Under a drone's belly a clear dome protects the camera, and this piece keeps the dome in place and its seal closed. Datum: the dome's axis, with z = 0 at the top of its flange, which has a radius of 39 mm and lies on a seat in the body. Six bosses for 2.2 mm screws end at z = 2.25, on a radius of 43.5 mm at 60° spacing, the first on the y axis. The same piece carries four soft dampers at x = ±24, y = ±47. Each has a 5 mm neck for a 1.2 mm edge whose underside is at z = -0.9. The plate that they support moves above z = 7.4, and the camera needs a clear opening of 68 mm. A hard set-down pushes the dome upward with 49 N. Dust and wet grass are outside; 3,000 a year.

The flange has to be pressed evenly all round, though the screws stand 43.5 mm apart. That asks for a stiff ring, and PA6-GF30, moulded on a straight pull, gives it at low weight.

- **Section.** A 1.6 mm web joins an inner lip, which bears on the flange, to an outer skirt about 1.3 mm thick. The skirt rises to z = 5.45, so the ring resists bending between screws and still leaves 2 mm under the moving plate.
- **Centring.** The skirt reaches 0.9 mm below the flange's top, with 0.15 mm of play round it and a chamfer to lead it on.
- **Screws.** Each sits in a cup as deep as the rim, so the section isn't weakened there. A level set-down puts 49 / 6 = 8 N on each; a tilted one loads the nearest screws more.
- **Dampers.** Four ears, 10 mm wide and 1.2 mm thick, leave the skirt's lower edge. Set that low, they give the dampers their height under the plate.

The model, in FreeCAD:

```python
"""Dome ring. Presses the dome's flange onto its O-ring, centres it and takes its landing loads; four low ears carry the camera's dampers. The top of the dome's flange, z = 0 in the brief, is at z = 42.05 here."""

import math
import FreeCAD as App
import Part
from FreeCAD import Vector

DRAFT = 0.6  # degrees, on moulded walls, ribs and bosses
LEAD_IN = 0.4  # on bores and ends that are put together
DOME_R = 35
DOME_FLANGE = (40.55, 42.05)
DOME_FLANGE_R = 39
RING_Z, RING_TOP, RING_EAR_D = (44.3, 45.9), 47.5, 8.4
RING_SCREWS = [(43.5 * math.cos(math.radians(a)), 43.5 * math.sin(math.radians(a))) for a in range(90, 450, 60)]
SHEET = 1.2
DAMPERS = [(sx * 24, sy * 47) for sx in (1, -1) for sy in (1, -1)]
BALL_NECK, BALL_EAR_D, BALL_EAR_Z = 5, 10, DOME_FLANGE[1] - 0.9


def lean(length, draft=DRAFT):
    return abs(length) * math.tan(math.radians(draft))


def post(at, root, tip, d, draft=DRAFT):
    """A boss or core pin, d across at its tip."""
    base, way = Vector(*at, root), Vector(0, 0, tip - root)
    if draft:
        return Part.makeCone(d / 2 + lean(way.Length, draft), d / 2, way.Length, base, way)
    return Part.makeCylinder(d / 2, way.Length, base, way)


def damper_ear(at):
    x, y = at
    reach, r = math.hypot(x, y), BALL_EAR_D / 2
    a, b = Vector(skirt, -r, BALL_EAR_Z), Vector(reach, -r, BALL_EAR_Z)
    c, d = Vector(reach, r, BALL_EAR_Z), Vector(skirt, r, BALL_EAR_Z)
    end = Part.Arc(b, Vector(reach + r, 0, BALL_EAR_Z), c)
    outline = Part.Wire([Part.makeLine(a, b), end.toShape(), Part.makeLine(c, d), Part.makeLine(d, a)])
    ear = Part.Face(outline).extrude(Vector(0, 0, SHEET))
    ear = ear.rotated(Vector(0, 0, 0), Vector(0, 0, 1), math.degrees(math.atan2(y, x)))
    ear = ear.cut(Part.makeCylinder(skirt + 0.6, SHEET + 2, Vector(0, 0, BALL_EAR_Z - 1)))
    return ear.cut(Part.makeCylinder(BALL_NECK / 2, SHEET + 2, Vector(x, y, BALL_EAR_Z - 1)))


low, high = RING_Z
bore, skirt = DOME_R + 0.8, DOME_FLANGE_R + 0.15
profile = [(bore, DOME_FLANGE[1]), (bore + 1.3, DOME_FLANGE[1]), (bore + 1.4, low), (skirt - 0.1, low), (skirt, BALL_EAR_Z + LEAD_IN), (skirt + LEAD_IN, BALL_EAR_Z), (skirt + 1.3, BALL_EAR_Z),
           (skirt + 1.2, RING_TOP), (skirt, RING_TOP), (skirt - 0.05, high), (bore - 0.06, high)]
points = [Vector(r, 0, z) for r, z in profile]
ring = Part.Face(Part.makePolygon(points + points[:1])).revolve(Vector(0, 0, 0), Vector(0, 0, 1), 360)

# Each screw sits in a cup as deep as the ring's rim
for at in RING_SCREWS:
    ring = ring.fuse(post(at, low, RING_TOP, RING_EAR_D))
    ring = ring.cut(post(at, RING_TOP, high, 4.6)).cut(post(at, low, high, 2.4, 0))

ring = ring.multiFuse([damper_ear(at) for at in DAMPERS]).removeSplitter()

result = ring
Part.show(result)
```
